Each jaw of a battery clamp has a copper contact lying on its floor, and this piece fastens it there for good; with two jaws, 400,000 are needed a year. From the outside inward it passes 1.1 mm of steel and 1.2 mm of copper, both with 6.2 mm holes. The outside is flat round the hole; inside, the contact's walls stand 20.5 mm apart, and a tool has to reach in between them. A post or terminal bearing on one wall tries to tip the contact and pulls here with about 30 N. It also carries part of the starting current. The clamp is kept in damp garages.

With only 30 N of pull, strength is no issue; quick setting at 400,000 a year is. A semi-tubular rivet closes in one press stroke. It is cold headed from C10C steel and zinc plated.

The 6 mm shank has 0.1 mm a side in its holes. A domed head 12 mm across lies on the outside and spreads the clamping over the thin steel.

The tip has a 4.2 mm bore and rolls over to 9 mm on the copper, which leaves over 5 mm on each side for the setting punch. At full width the bore runs 1 mm into the 2.3 mm stack, so the end curls without swelling the whole shank.

CAD program (CadQuery, mm):

```python
"""Jaw rivet."""

import math

import cadquery as cq

SHEET = 1.1
COPPER = 1.2
RIVET_D = 6
HEAD_RIM, BORE_DEPTH = 1.2, 1
JAW_HEAD, JAW_TIP = (12, 4), (RIVET_D, 4.2, 9)  # tip


def shank(head_d, tip_d, grip):
    """A rivet's outline from under its head to the far face of what it holds; a thinner tip gives it a shoulder."""
    shoulder = [(RIVET_D / 2, SHEET - grip), (tip_d / 2, SHEET - grip)] if tip_d < RIVET_D else []
    return [(head_d / 2, 0), (RIVET_D / 2, 0), *shoulder, (tip_d / 2, -grip)]


grip = SHEET + COPPER

(head_d, head_h), (tip_d, bore, roll_d) = JAW_HEAD, JAW_TIP
roll, floor = (roll_d - bore) / 4, BORE_DEPTH - grip
rise = head_h - HEAD_RIM
dome_r = ((head_d / 2) ** 2 + rise**2) / (2 * rise)
dome_mid = (head_d / 4, head_h - dome_r + math.sqrt(dome_r**2 - (head_d / 4) ** 2))

result = (
    cq.Workplane("XZ")
    .moveTo(0, head_h)
    .threePointArc(dome_mid, (head_d / 2, HEAD_RIM))
    .polyline(shank(head_d, tip_d, grip), includeCurrent=True)
    .lineTo(roll_d / 2, -grip)
    .threePointArc((bore / 2 + roll, -grip - roll), (bore / 2, -grip))
    .lineTo(bore / 2, floor)
    .lineTo(0, floor + bore / 4)
    .close()
    .revolve(360, (0, 0, 0), (0, 1, 0))
)
```
